Please design the surface on which workpieces stand in a magazine table. Measure from the table's centre, x across and y along. It fits inside a welded-on rim, 804 x 1,494 mm with 47 mm corners. Below are 50 mm wide frame rails, two lengthwise at x ±338 and five across at y 0, ±340 and ±680. The long rails have M6 threads at y 0 and ±543. Panels below are held by M4 screws at y ±731 (x 0, ±280) and at x -386 (y ±190, ±560).

A grid with 4 x 8 cells, pitch 188 x 181 mm and 12 mm bars, lies 5 mm above. It needs six M4 threads: at x ±386, y ±716, and at x ±370, y 0. The load is 32 steel blanks, 3,700 N in all, often wet. 200 a year.

The load spreads to 3,700 N / 1.2 m² = 3.1 kPa. Between cross rails the free span is 290 mm. Taken as a simple strip, 3 mm steel then sees about 22 MPa and sags 0.6 mm, so a thicker sheet would only add weight; this one is already 28 kg.

I choose S235, because the rim is welded to its edge, and coat it afterwards against coolant. It stays flat, laser-cut to fit the rim.

There are six 6.6 mm holes for the rail screws and ten 4.5 mm holes for the panels. All sixteen lie under grid bars or outside the cells, so no screw head stands under a workpiece. Three millimetres is thin for a tapped M4 hole, so the six grid points are 5.4 mm holes for clinch nuts, pressed in from below.

CAD program (CadQuery, mm):

```python
"""Deck."""

import cadquery as cq

CLEAR = {3: 3.4, 4: 4.5, 5: 5.5, 6: 6.6, 8: 9, 10: 11, 12: 13.5, 16: 18}
CLINCH_HOLE = 5.4
TABLE_LENGTH, TABLE_WIDTH, TABLE_CORNER = 1500, 810, 50
RIM = 3
DECK = 3
SKIRT_INSET = 5
SKIRT_FLANGE = 22
LEG_X = 338
CELL_PITCH = (188, 181)
SKIRT_X, SKIRT_Y = TABLE_WIDTH / 2 - SKIRT_INSET, TABLE_LENGTH / 2 - SKIRT_INSET

DECK_SCREWS = [k * 3 * CELL_PITCH[1] for k in (-1, 0, 1)]  # under bars of the grid

end_spots = [(x, way * (SKIRT_Y - SKIRT_FLANGE + 8)) for way in (1, -1) for x in (-280, 0, 280)]
back_spots = [(SKIRT_FLANGE - 8 - SKIRT_X, y) for y in (-560, -190, 190, 560)]
skirt_spots = end_spots + back_spots

grid_spots = [
    (i * (TABLE_WIDTH / 2 - 19), j * (TABLE_LENGTH / 2 - 34)) for i, j in ((1, 1), (-1, 1), (-1, -1), (1, -1))
] + [(way * (TABLE_WIDTH / 2 - 35), 0) for way in (1, -1)]

width = TABLE_WIDTH - 2 * RIM
length = TABLE_LENGTH - 2 * RIM
corner = TABLE_CORNER - RIM
thickness = DECK

result = (
    cq.Workplane("XY")
    .rect(width, length)
    .extrude(thickness)
    .edges("|Z")
    .fillet(corner)
    .faces(">Z")
    .workplane(origin=(0, 0, 0))
    .pushPoints([(i * LEG_X, y) for i in (1, -1) for y in DECK_SCREWS])
    .hole(CLEAR[6])
    .faces(">Z")
    .workplane(origin=(0, 0, 0))
    .pushPoints(skirt_spots)
    .hole(CLEAR[4])
    # For M4 clinch nuts
    .faces(">Z")
    .workplane(origin=(0, 0, 0))
    .pushPoints(grid_spots)
    .hole(CLINCH_HOLE)
)
```
